- One of two upper rails, right and left, that carry a robot's lamp tower over its base. 40 a year.
- Datum: robot's centre, x rearward. The rail's axis lies at y = ±128, between heights 124 and 144.
- Below it, M5 threads in bar ends: x = −135, −190 and 267. A spring seat with an M5 thread, pushing up with 285 N: −162.5. A hanging tray, M5: 135 and 190.
- Inboard: cross members butt against it at x = ±70, with M5 threads in their ends.
- On top: a flat plate between x = ±80, so nothing may stand proud. Sheet brackets, M5: −277 on both sides, 112 and 150 on the right.
- Load: about 14 N m of bending when the tower is shoved.
- Room: a moving plate 13 inboard of the axis, a tyre 19 outboard; end panels at x = ±318.

The height between supports and top plate is 20, so I use 20 x 20 slot profile, sawn to 580 and then drilled. Its section modulus is about 650 mm³ at the holes, which puts 14 N m at some 22 N/mm², low for 6063-T6.

The M5 screws that pass through the rail are sunk in 9 mm counterbores, 6 deep. Their heads then bear on the profile's core and not on its thin slot lips, and nothing stands proud under the plate. The sheet brackets need no holes: slot nuts hold them anywhere along the top but at the counterbores, which cut the lips. The nuts for 112 and 150 are slid in before the screws, whose heads block the slot.

Right and left need their holes at opposite ends. I drill the top at ±135, ±162.5, ±190 and ±267, to both sides of the middle. Two holes in each rail stay empty, but one part, turned half round, serves both sides.

CAD program (CadQuery, mm):

```python
"""Rail, with the origin at its middle and z along it: rearward on the left rail, forward on the right. Its top faces -x, its outboard side -y."""

import math
import cadquery as cq

CLEAR = {3: 3.4, 4: 4.5, 5: 5.5, 6: 6.6, 8: 8.4}  # clearance holes, ISO 273
PROFILE_20 = (20, 6.2, 1.8, 6, 11, 1.5, 4.2, 1.5)
BAR = PROFILE_20[0]
RAIL_L = 580
UPRIGHT_X = (135, 190)
CROSS_X = 70
RAIL_POST_X = 267  # the bar end that holds up the rail's rear
RAIL_COUNTERBORE = (9, PROFILE_20[3])  # the screw heads bear on the profile's core
SPRING_X = -sum(UPRIGHT_X) / 2
RAIL_HOLES = (*UPRIGHT_X, -SPRING_X, RAIL_POST_X)  # to both sides of its middle, so that one rail serves right and left
CROSSES = (-CROSS_X, CROSS_X)
RAIL_SCREWS = [(s * x, 0) for x in RAIL_HOLES for s in (-1, 1)]
CROSS_SCREWS = [(x, 0) for x in CROSSES]
TOP = cq.Plane(origin=(-BAR / 2, 0, 0), xDir=(0, 0, 1), normal=(-1, 0, 0))
OUTBOARD = cq.Plane(origin=(0, -BAR / 2, 0), xDir=(0, 0, 1), normal=(0, -1, 0))


def slot_profile(size, mouth, lip, depth, inner, web, core, corner, length):
    face, slant = size / 2, web / math.sqrt(2)
    flank = [(mouth / 2, face), (mouth / 2, face - lip), (inner / 2, face - lip), (inner / 2, inner / 2 + slant), (face - depth - slant, face - depth)]
    profile = (
        cq.Workplane("XY")
        .box(size, size, length)
        .edges("|Z")
        .fillet(corner)
        .cut(cq.Workplane("XY").circle(core / 2).extrude(length / 2, both=True))
    )
    slot = (
        cq.Workplane("XY")
        .polyline([(-x, y) for x, y in flank] + flank[::-1])
        .close()
        .extrude(length / 2, both=True)
    )
    for i in range(4):
        profile = profile.cut(slot.rotate((0, 0, 0), (0, 0, 1), 90 * i))
    return profile


rail = (
    slot_profile(*PROFILE_20, RAIL_L)
    .copyWorkplane(cq.Workplane(TOP))
    .pushPoints(RAIL_SCREWS)
    .cboreHole(CLEAR[5], *RAIL_COUNTERBORE, BAR)
    .copyWorkplane(cq.Workplane(OUTBOARD))
    .pushPoints(CROSS_SCREWS)
    .cboreHole(CLEAR[5], *RAIL_COUNTERBORE, BAR)
)

result = rail
```
